Inside a grinding spindle, this sleeve holds the motor's stator and leads its heat, about 600 W, into 2 L/min of water at 20 to 25 °C and up to 0.3 MPa; 120 are needed a year. Heights count from the floor of the stainless housing's bore, which is 132 mm wide up to 18 mm and 140 mm from there to its 170 mm top face at 132 mm; water enters at 28 mm and leaves at 103 mm, both on the same side. The stator, 120 mm in diameter, sits from 15 to 115 mm; a bearing flange of 106 mm rises 4 mm from the floor, and a cap with a 134 mm pilot, 3 mm long, seats at 140 mm, with three M6 screws on a 155 mm circle that go down into the housing, one of them straight opposite the water ports.

The water must stay off the windings and yet cool nearly the whole length of the stator. I turn the sleeve from 304, like the housing, so the two don't corrode each other. At 2 L/min, 600 W warm the water by 600 / (0.033 × 4180) = 4.3 K.

Four ring channels, 20 mm wide and 4 mm deep, lie 25 mm apart. Flats through the lands between them alternate from side to side, so the water must go round each ring before it moves on. These flats only need milling; a spiral would need a thread-like cut. About 6 mm of wall remains under the channels. The three screws would also let the sleeve in turned by 120°: the first and last flats would then be only 60° from the ports, and most of the water would miss the far side of those two rings. So the flange's rim still needs a mark, which goes over the ports.

O-rings seal both ends. The lower one sits on the 132 mm nose, so it passes the port holes in the wider bore without being cut. Only the 8 mm top flange seats; the nose stays 0.5 mm off the floor.

The stator is shrunk in with 0.04 mm: 100 K of heating opens the bore by 0.2 mm.

The model, in CadQuery:

```python
"""Cooling jacket. The water goes round each groove, and passes to the next over a flat on the far side. Only the flange seats on the housing.
The floor of the housing's bore is at z = 300, and the water ports are on the -Y side."""

import cadquery as cq

CLEAR = {6: 6.6}
RUN = 0.05
SHRUNK = 0.04
SEAT_RELIEF = 0.5
SEAL_CORD = 3
SPINDLE_D = 170
JACKET_D = 140
JACKET_Z = (300, 440)
STATOR = (120, 72)
MOTOR_Z = (315, 415)
JACKET_FLANGE_Z, JACKET_SEAL_Z, COOLING_PORT_Z, COOLING_TURNS, COOLING_GROOVE = 432, (309, 422), (328, 403), 4, (20, 4)
JACKET_NOSE = JACKET_D - 2 * COOLING_GROOVE[1]
SPINDLE_CAP_PILOT = (134, 3)


def neck(root, width, middle):
    """A groove round a turned piece."""
    return (
        cq.Workplane("XY", origin=(0, 0, middle - width / 2))
        .circle(root)
        .circle(root / 2)
        .extrude(width)
    )


def ring_groove(cord, bore, z):
    """A groove for an O-ring, whose cord it squeezes by a fifth."""
    return neck(bore - 2 * 0.8 * cord, round(1.35 * cord, 1), z)


width, (first, last) = COOLING_GROOVE[0], COOLING_PORT_Z
pitch, root, top = (last - first) / (COOLING_TURNS - 1), JACKET_NOSE - RUN, JACKET_Z[1]

# Radii and levels of the turned profile; its ends, shoulders and mouths have a lead-in.
lead = 1
bottom = JACKET_Z[0] + SEAT_RELIEF
nose, land, flange = root / 2, (JACKET_D - RUN) / 2, SPINDLE_D / 2
mouth, seat, pilot = (STATOR[0] - 6) / 2, (STATOR[0] - SHRUNK) / 2, SPINDLE_CAP_PILOT[0] / 2
shoulder = first + width / 2
pilot_z = top - SPINDLE_CAP_PILOT[1] - 1

jacket = (
    cq.Workplane("XZ")
    .polyline([
        (nose - lead, bottom), (nose, bottom + lead),
        (nose, shoulder),
        (land - lead, shoulder), (land, shoulder + lead),
        (land, JACKET_FLANGE_Z),
        (flange - lead, JACKET_FLANGE_Z), (flange, JACKET_FLANGE_Z + lead),
        (flange, top - lead), (flange - lead, top),
        (pilot + lead, top), (pilot, top - lead),
        (pilot, pilot_z),
        (seat + lead, pilot_z), (seat, pilot_z - lead),
        (seat, MOTOR_Z[0]),
        (mouth + lead, MOTOR_Z[0]), (mouth, MOTOR_Z[0] - lead),
        (mouth, bottom + lead), (mouth + lead, bottom),
    ])
    .close()
    .revolve(360, (0, 0, 0), (0, 1, 0))
)

for k in range(1, COOLING_TURNS):
    jacket = jacket.cut(neck(root, width, first + k * pitch))

for k in range(COOLING_TURNS - 1):
    side = (-1) ** k
    flat = cq.Workplane("XY").box(JACKET_D, JACKET_D, pitch - width)
    jacket = jacket.cut(flat.translate((0, side * (root + 1 + JACKET_D) / 2, first + (k + 0.5) * pitch)))

jacket = jacket.cut(ring_groove(SEAL_CORD, JACKET_NOSE, JACKET_SEAL_Z[0]))
jacket = jacket.cut(ring_groove(SEAL_CORD, JACKET_D, JACKET_SEAL_Z[1]))

# Clearance holes for the spindle cap's screws
screw_holes = (
    cq.Workplane("XY", origin=(0, 0, JACKET_FLANGE_Z))
    .polarArray(155 / 2, 90, 360, 3)
    .circle(CLEAR[6] / 2)
    .extrude(top - JACKET_FLANGE_Z + 1)
)
jacket = jacket.cut(screw_holes)

result = jacket
```
